Design the pinion that turns a heavy robot's column through a ring gear.

Datum z = 0 is the output face of a bought reducer. It has a spigot of 80 mm, 5 high, and eight tapped M12 holes on a 150 mm circle. The ring gear has 80 inner teeth of module 6 at 20°, standing between z = 102 and 169, with its axis 189 mm from the pinion's. A full complement roller bearing, 120 × 165 × 27, sits in the base with its lower face at z = 40. It must go on from the tooth end. The column's floor is at z = 180.

The column needs 7,400 Nm in normal work and 12,000 at peak, in both directions. The mesh runs in grease, and backlash is set by moving the ring. 150 a year.

A centre distance of 189 mm with 80 teeth of module 6 leaves 17 teeth, just enough to avoid undercut. At peak the tooth force is 12,000 / 0.24 = 50 kN. Over a 58 mm face that gives 50,000 / (58 × 6) = 144 MPa, or roughly 430 at the root, so the teeth are case-hardened 16MnCr5.

The tips measure 114 mm, so the 120 mm bearing passes over them onto its ground journal. Between journal and teeth the neck is 84 mm, under the 87 mm root circle, so the hob runs out freely. Bending at its foot is 53 kN × 68 mm over 58,200 mm³, about 62 MPa, and a fillet of R3 eases that corner.

The foot is a flange of 176 mm, 20 thick, with a ground recess for the spigot. Its eight M12 screws hold 8 × 55 kN × 0.15 × 75 mm = 4,950 Nm by friction, against 2,550.

CAD program (CadQuery, mm):

```python
"""Base pinion."""

import math
import cadquery as cq

TIGHT = 0.02
SPIGOT = 5
LEDGE_Z = 345
COLUMN_Z = 526
BARREL_SEAT = 397
BARREL_BORE, BARREL_WIDTH = 120, 27  # full complement roller bearing NCF 2924
REDUCER_FLANGE, REDUCER_OUT, REDUCER_SPIGOT = 100, 112, 80

MODULE, TEETH, FACE = 6, 17, 58
BACKLASH = 0.01  # the maker grinds the close ones
PITCH_R = MODULE * TEETH / 2
TIP = PITCH_R + MODULE

BOLT_PCD, BOLT_COUNT, BOLT_GRIP = 150, 8, 20
CLEARANCE = 13.5

REDUCER_1_Z = LEDGE_Z - REDUCER_FLANGE
PINION_1_Z = REDUCER_1_Z + REDUCER_OUT
PINION_1_TOP = COLUMN_Z - 4 - PINION_1_Z
JOURNAL = (BARREL_SEAT - PINION_1_Z, BARREL_SEAT - PINION_1_Z + BARREL_WIDTH + 1)  # a roller bearing in the base takes the tooth force off the reducer
PINION_NECK_D = 84
PINION_FILLET = 3
CHAMFER = 0.8


def polar(radius, angle):
    return radius * math.cos(math.radians(angle)), radius * math.sin(math.radians(angle))


def half_tooth(radius):
    """Half the angle that a 20 degree involute tooth spans at this radius."""
    pressure = math.radians(20)
    roll = math.acos(min(PITCH_R * math.cos(pressure) / radius, 1))
    return (math.pi / 2 - BACKLASH / MODULE) / TEETH + math.tan(pressure) - pressure - math.tan(roll) + roll


def root_fillet():
    """(radius, degrees from the tooth's middle) along the curve that the hob's rounded tip leaves."""
    tip, lean = 0.2 * MODULE, math.tan(math.radians(20))
    depth = 1.25 * MODULE - tip
    aside = (math.pi / 4 + 1.25 * lean) * MODULE - BACKLASH / 2 + tip * math.tan(math.radians(35))
    points = []
    for rolled in (depth / lean * t for t in (0, 0.12, 0.3, 0.55, 1)):
        reach = 1 + tip / math.hypot(rolled, depth)
        x, y = rolled * reach, PITCH_R - depth * reach
        points.append((math.hypot(x, y), math.degrees((aside + rolled) / PITCH_R - math.atan2(x, y))))
    return points


def toothed(sketch):
    """Draws the outline of a spur gear with a tooth on +x."""
    root = root_fillet()
    start = root.pop()[0]
    radii = [start + (TIP - start) * t for t in (0.1, 0.3, 0.6, 1)]
    flank = root + [(r, math.degrees(half_tooth(r))) for r in radii]
    (low, foot), top = flank[0], flank[-1][1]
    sketch = sketch.moveTo(*polar(low, -foot))
    for k in range(TEETH):
        turn = 360 * k / TEETH
        sketch = (
            sketch.spline([polar(r, turn - a) for r, a in flank[1:]], includeCurrent=True)
            .threePointArc(polar(TIP, turn), polar(TIP, turn + top))
            .spline([polar(r, turn + a) for r, a in flank[-2::-1]], includeCurrent=True)
            .threePointArc(polar(low, turn + 180 / TEETH), polar(low, turn + 360 / TEETH - foot))
        )
    return sketch.close()


c = CHAMFER
flange_r, shoulder_r = 176 / 2, 128 / 2
journal_r = (BARREL_BORE + TIGHT) / 2
neck_r = PINION_NECK_D / 2
spigot_r = REDUCER_SPIGOT / 2
gear_z = PINION_1_TOP - FACE
f = PINION_FILLET
mid = f * (1 - math.sqrt(0.5))

pinion = (
    cq.Workplane("XZ")
    .moveTo(0, SPIGOT + 1)
    .lineTo(spigot_r, SPIGOT + 1)
    .lineTo(spigot_r, c)
    .lineTo(spigot_r + c, 0)
    .lineTo(flange_r - c, 0)
    .lineTo(flange_r, c)
    .lineTo(flange_r, BOLT_GRIP - c)
    .lineTo(flange_r - c, BOLT_GRIP)
    .lineTo(shoulder_r, BOLT_GRIP)
    .lineTo(shoulder_r, JOURNAL[0] - c)
    .lineTo(shoulder_r - c, JOURNAL[0])
    .lineTo(journal_r, JOURNAL[0])
    .lineTo(journal_r, JOURNAL[1] - c)
    .lineTo(journal_r - c, JOURNAL[1])
    .lineTo(neck_r + f, JOURNAL[1])
    .threePointArc((neck_r + mid, JOURNAL[1] + mid), (neck_r, JOURNAL[1] + f))
    .lineTo(neck_r, gear_z)
    .lineTo(TIP - c, gear_z)
    .lineTo(TIP, gear_z + c)
    .lineTo(TIP, PINION_1_TOP - c)
    .lineTo(TIP - c, PINION_1_TOP)
    .lineTo(0, PINION_1_TOP)
    .close()
    .revolve(360, (0, 0), (0, 1))
)

# gaps between the teeth
gaps = toothed(cq.Workplane("XY", origin=(0, 0, gear_z)).circle(TIP + 5)).extrude(FACE)
pinion = pinion.cut(gaps)

# screws to the reducer
holes = (
    cq.Workplane("XY")
    .polarArray(BOLT_PCD / 2, 0, 360, BOLT_COUNT)
    .circle(CLEARANCE / 2)
    .extrude(BOLT_GRIP)
)
result = pinion.cut(holes)
```
